Three Peltier elements, each 30 x 60 x 4 mm, heat and cool a plate of samples, and this part carries off their waste heat: about 250 W while cooling. The elements lie side by side at 35 mm pitch, their lower faces 62 mm above the mounting plate. Eight M3 screws come up from below at x ±17.5 and ±52.5, y ±18 mm from the centre. They clamp the stack with 360 N each, through insulating bushes with 8 mm flanges and 4 mm sleeves. The part is held from beneath by four M3 screws at (±59.5, ±30). A 60 mm fan moves air along y through a duct whose mouth is 112 mm wide. A temperature probe, 2 mm across and 19 mm long, goes in from the front. The room is 140 mm wide and 90 mm long. Each year 200 are needed.

A finned profile of 6063-T6, sawn to 84 mm and drilled, gives the cooling area without a casting tool. It is anodised.

Twelve fins, 2 mm thick and 45 mm high, offer 12 × 2 × 45 × 84 mm² ≈ 0.09 m². The gaps are 6.8 mm wide. Two 7 mm legs outside the fins stand on the mounting plate and take its screws.

The gap pitch of 8.77 mm puts a gap under each clamp screw. The 8.5 mm bores for the bushes therefore only nick the neighbouring fins by 0.9 mm each and end on a flat seat 1 mm inside the 12 mm base.

On top, three pockets 1 mm deep and 0.4 mm oversize locate the elements. Their corners are relieved, because a cutter leaves a radius and the elements are square. The probe's hole runs 20 mm into the base, under the edge of the left element.

The part in build123d (millimetres):

```python
"""Heat sink."""

from build123d import *

SIDES = (-1, 1)
MODULE_L = 84
SINK_W, SINK_H, SINK_BASE, SINK_LEG, SINK_SEAT, FINS, FIN_T = 126, 63, 12, 7, 1, 12, 2
SINK_FEET = [(s * (SINK_W - SINK_LEG) / 2, y) for s in SIDES for y in (-30, 30)]
PELTIER, ZONES = (30, 60, 4), (-35, 0, 35)
SINK_PROBE = (-22, 57)
HOT_SCREWS = [((k - 1.5) * ZONES[-1], y) for k in range(4) for y in (-18, 18)]
CLAMP_Z = SINK_H - SINK_BASE + 1
G18, RMS, C_MOUNT = 9.73, 20.32, 25.4  # major diameters of G1/8, the RMS objective thread and the C-mount
PITCH = {3: 0.5, 4: 0.7, 5: 0.8, 6: 1, 8: 1.25, G18: 0.907, RMS: 0.706, C_MOUNT: 0.794}
UP = (0, 0, 1)
DOWN = (0, 0, -1)
RIGHT = (1, 0, 0)
FRONT = (0, -1, 0)
BELOW = (Align.CENTER, Align.CENTER, Align.MAX)
CUT = Mode.SUBTRACT


def seats(way, level, points=((0, 0),)):
    """Places on a face that looks along way at that level; points give the other two coordinates."""
    k = [abs(v) for v in way].index(1)
    across = RIGHT if k == 2 else Vector(UP).cross(Vector(way))
    return [Plane((*p[:k], level, *p[k:]), across, way).location for p in points]


def row(values, v=0):
    return [(u, v) for u in values]


def holes(places, d, depth):
    with Locations(*places):
        Cylinder(d / 2, depth, align=BELOW, mode=CUT)


def tapped(places, d, depth):
    """Blind threads, drilled three pitches deeper."""
    holes(places, d, depth)
    holes(places, round(d - PITCH[d], 1), depth + 3 * PITCH[d])


def patch(u, v, r=0, mode=Mode.ADD):
    with Locations((sum(u) / 2, sum(v) / 2)):
        size = abs(u[1] - u[0]), abs(v[1] - v[0])
        RectangleRounded(*size, r, mode=mode) if r else Rectangle(*size, mode=mode)


def sink_section():
    pitch = (SINK_W - 2 * SINK_LEG + FIN_T) / (FINS + 1)
    with BuildSketch() as section:
        patch((-SINK_W / 2, SINK_W / 2), (0, SINK_H), 0.5)
        patch((SINK_LEG - SINK_W / 2, SINK_W / 2 - SINK_LEG), (0, 6), mode=CUT)
        with GridLocations(pitch, 0, FINS + 1, 1):
            SlotOverall(2 * (SINK_H - SINK_BASE), pitch - FIN_T, rotation=90, mode=CUT)
    return section.sketch


with BuildPart() as sink:
    extrude(Plane.XZ * sink_section(), MODULE_L / 2, both=True)
    with BuildSketch(Plane.XY.offset(SINK_H)), Locations(*row(ZONES)):
        Rectangle(PELTIER[0] + 0.4, PELTIER[1] + 0.4)
        with GridLocations(PELTIER[0] - 5.6, PELTIER[1] + 0.4, 2, 2):
            Circle(3)  # corner reliefs
    extrude(amount=-SINK_SEAT, mode=CUT)
    tapped(seats(DOWN, 0, SINK_FEET), 3, 7)
    holes(seats(DOWN, 0, HOT_SCREWS), 8.5, CLAMP_Z)
    holes(seats(UP, SINK_H, HOT_SCREWS), 4.1, SINK_BASE)
    holes(seats(FRONT, -MODULE_L / 2, [SINK_PROBE]), 2.1, 20)

result = sink.part
```
